An indoor driverless carrier uses one bearing housing in three places, two at its driven wheels and one at its lift shaft, so 900 are needed a year. Outwards from the mounting face, two 25 × 47 × 12 mm ball bearings lie at 2 to 14 mm and 26 to 38 mm, with a 12 mm spacer between their inner rings; the mounting plate has a 70 mm bore and four M8 screws on an 85 mm circle, and at the wheels a 31 mm shaft shoulder begins at 38 mm and a rotating 72 mm flange at 43 mm. The wheel loads its shaft with 0.95 kN at 52 mm, the lift with 1.5 kN at 42.5 mm behind the mounting face, and the bearings must stay in line with the plate's bore.

The lift is the harder case. If these two bearings carry it alone, the nearer one sees 1.5 × 74.5 / 24 = 4.7 kN. Over its 47 × 12 mm seat that is about 8 MPa, so 6061 is enough, and it turns fast from bar.

What matters is that bearings and plate share one axis. The 70 mm spigot, the bearing seat and the circlip groove are turned in one chucking. One straight bore takes both bearings. They rest against a 3 mm lip at the outer end, and a circlip holds them from the mounting side.

The lip's 42 mm hole clears the shaft's shoulder, and the housing ends at 41 mm, 2 mm short of the rotating flange. The barrel is 62 mm across, which leaves 7.5 mm of wall round the bearings and room for the screw heads beside it. The 106 mm flange is 10 mm thick and has 9 mm clearance holes, so the spigot does the centring.

The part in OpenSCAD (millimetres):

```openscad
// Bearing housing.

$fn = 192;

BEARING_D = 47;
BEARING_W = 12;
SPACER_L = 12;
BEARING_Z = [2, 2 + BEARING_W + SPACER_L];
SEAT_END = BEARING_Z[1] + BEARING_W;
// spigot and screw circle suit the mounting plate
SPIGOT_D = 70;
SPIGOT_L = 2.5;
HOUSING_FLANGE = 106;
HOUSING_T = 10;
HOUSING_PCD = 85;
BARREL_D = 62;
BARREL_FILLET = 1;
LIP_D = 42;
LIP_T = 3;
BORE_GROOVE = 49.5;
BORE_GROOVE_W = 1.85;
CHAMFER = 0.5;  // lead-ins
FIT = 0.04;  // the clearance of pilots and journals, taken off the shaft

// A round piece, from the points (diameter, z) of its half section.
module turned(profile) {
    rotate_extrude()
        polygon([for (p = profile) [p[0] / 2, p[1]]]);
}

// Plain or tapped holes on a screw circle, through the walls that lie within reach of z = 0.
module bores(pcd, diameter, count = 4, start = 45, reach = 12) {
    for (k = [0 : count - 1])
        rotate([0, 0, start + 360 * k / count])
            translate([pcd / 2, 0, 0])
                cylinder(d = diameter, h = 2 * reach, center = true);
}

HOUSING_BACK = [
    [SPIGOT_D - FIT - 1, -SPIGOT_L],
    [SPIGOT_D - FIT, CHAMFER - SPIGOT_L],
    [SPIGOT_D - FIT, 0],
    [HOUSING_FLANGE - 1, 0],
    [HOUSING_FLANGE, CHAMFER]
];
HOUSING_FRONT = [
    [HOUSING_FLANGE, HOUSING_T - CHAMFER],
    [HOUSING_FLANGE - 1, HOUSING_T],
    // fillet between flange and barrel
    for (a = [270 : -7.5 : 180])
        [BARREL_D + 2 * BARREL_FILLET * (1 + cos(a)), HOUSING_T + BARREL_FILLET * (1 + sin(a))],
    [BARREL_D, SEAT_END + LIP_T - 1],
    [BARREL_D - 2, SEAT_END + LIP_T]
];
HOUSING_SEAT = BEARING_D - 0.02;  // N7 for the bearings
HOUSING_BORE = [
    [LIP_D, SEAT_END + LIP_T],
    [LIP_D, SEAT_END],
    [HOUSING_SEAT, SEAT_END],
    [HOUSING_SEAT, CHAMFER - SPIGOT_L],
    [HOUSING_SEAT + 1, -SPIGOT_L]
];

module housing() {
    difference() {
        turned(concat(HOUSING_BACK, HOUSING_FRONT, HOUSING_BORE));
        translate([0, 0, BEARING_Z[0] - BORE_GROOVE_W])
            cylinder(d = BORE_GROOVE, h = BORE_GROOVE_W);
        bores(HOUSING_PCD, 9);
    }
}

housing();
```
